To right itself, a buoy needs weight at the bottom of its keel. Three equal discs hang there in a stack. Each must weigh at least 38 kg, yet two people must be able to handle it on the quay.

On the keel's axis, with z = 0 at the underside of the steel flange that the stack hangs from:
- the keel tube is 139.7 mm across, but the disc has to slide up over an end plate of 166 mm;
- four M20 bolts at radius 130 mm, at 45 degrees to the axes, pass through flange and stack;
- the end plate's top is at z = −160 mm, and the stack must stay above it.

Keep within 500 mm diameter. The discs are painted, live in sea water beside painted steel, and are protected by zinc anodes. 90 a year.

Cheap, dense weight is all this part has to supply. Grey iron at 7.2 kg/dm³ gives it in a third of the volume that concrete would take. At 90 a year one pattern for sand casting pays off.

The disc is 450 mm across and 45 mm thick, and weighs about 43 kg. Three of them make a stack of 135 mm, so 25 mm stays free above the end plate.

The bore is 172 mm and slides over the 166 mm plate with 3 mm all round. It is cast in, which saves metal and machining. Both rims have 1 degree of draft towards one face, so the pattern leaves the sand cleanly, and the edges of that face are rounded to 6 mm.

The four bolt holes are drilled to 21 mm, because cast holes wouldn't line up through three discs. Between bore and hole about 33 mm of iron remains.

The part in CadQuery (millimetres):

```python
"""Ballast disc. Here z = 0 is the disc's own underside, which for the top disc lies 45 mm below the flange."""

from math import cos, radians, sin, tan
import cadquery as cq

BALLAST_D = 450
BALLAST_T = 45
BALLAST_BORE = 172
BALLAST_BOLT_R = 130
BALLAST_DRAFT = 1
CLEAR = {4: 4.5, 6: 6.6, 8: 9, 10: 11, 12: 13.5, 16: 17.5, 20: 21}  # clearance holes, ISO 273: medium, and fine for M20


def tg(angle):
    return tan(radians(angle))


def polar(r, angle):
    return (r * cos(radians(angle)), r * sin(radians(angle)))


BALLAST_HOLES = [polar(BALLAST_BOLT_R, 45 + 90 * k) for k in range(4)]


def ballast_body():
    draft = BALLAST_T * tg(BALLAST_DRAFT)
    return (
        cq.Workplane("XZ")
        .polyline([(BALLAST_BORE / 2, 0), (BALLAST_D / 2, 0), (BALLAST_D / 2 - draft, BALLAST_T), (BALLAST_BORE / 2 + draft, BALLAST_T)])
        .close()
        .revolve(360, (0, 0, 0), (0, 1, 0))
        .faces(">Z")
        .edges()
        .fillet(6)
    )


result = (
    ballast_body()
    .faces(">Z")
    .workplane(origin=(0, 0, 0))
    .pushPoints(BALLAST_HOLES)
    .hole(CLEAR[20])
)
```
